Design the grey collar between body and head of a show robot's larger penguin. It covers the joint and gives the head its seat.

The datum is the flat top of the shoulders, on the neck's axis. The shoulders are an oval, 74 mm wide and 68 mm deep. The neck is a tube, 36 mm across and 22 mm high. The head is a ball of 42 mm radius with its centre 45 mm above the datum. A sleeve inside the head, 42 mm across, slides over the neck and comes down to about 7 mm above the shoulders. The flippers leave a radius of 39.3 mm free.

The head weighs less than 1 N and is glued on, turned to whichever side the painter likes. Indoor use. We make two penguins a year.

The head's weight is trivial, so fit and looks decide. The ring is sintered in PA12 and painted.

Its outside bulges to a 39 mm radius and is 17 mm high. A 1.2 mm floor lies on the shoulders, and its 36.3 mm bore centres the ring on the neck.

The top is a 3 mm thick rim turned inward. It is cut by a ball 0.15 mm larger than the head, so the head rests on a matching ring about 30 mm from the axis, with a film of glue. A round seat holds the head equally well whichever way it is turned.

Between floor and rim the ring is hollow. That saves material, and the hollow is open toward the neck by almost 13 mm, so powder can be blown out and the head's sleeve has room.

The part in CadQuery (millimetres):

```python
"""Big neck band. z = 0 is the underside of the penguin's body; the brief's datum, the flat top of the shoulders, is at z = 168."""

import cadquery as cq

SHELL = 1.2
GLUE_GAP = 0.15
PIN_PLAY = 0.3
NECK_D = 36
BIG = dict(
    rows=[(0, 94, 64), (12, 118, 86), (35, 127, 96), (80, 129, 100), (120, 121, 95), (148, 102, 82), (168, 74, 68)],  # z, width, depth
    head_r=42, head_z=213, band_r=39, band_h=17)
bird = BIG

top, radius, height = bird["rows"][-1][0], bird["band_r"], bird["band_h"]
ring = (
    cq.Workplane("XZ")
    .moveTo(radius - 3, top)
    .threePointArc((radius, top + height / 2), (radius - 3, top + height))
    .lineTo(radius - 16, top + height)
    .lineTo(radius - 16, top + height - 3)
    .lineTo(radius - 6, top + height - 3)
    .lineTo(radius - 6, top + SHELL)
    .lineTo((NECK_D + PIN_PLAY) / 2, top + SHELL)
    .lineTo((NECK_D + PIN_PLAY) / 2, top)
    .close()
    .revolve(360, (0, 0, 0), (0, 1, 0))
)
head = cq.Workplane("XY", origin=(0, 0, bird["head_z"])).sphere(bird["head_r"] + GLUE_GAP)

result = ring.cut(head)
```
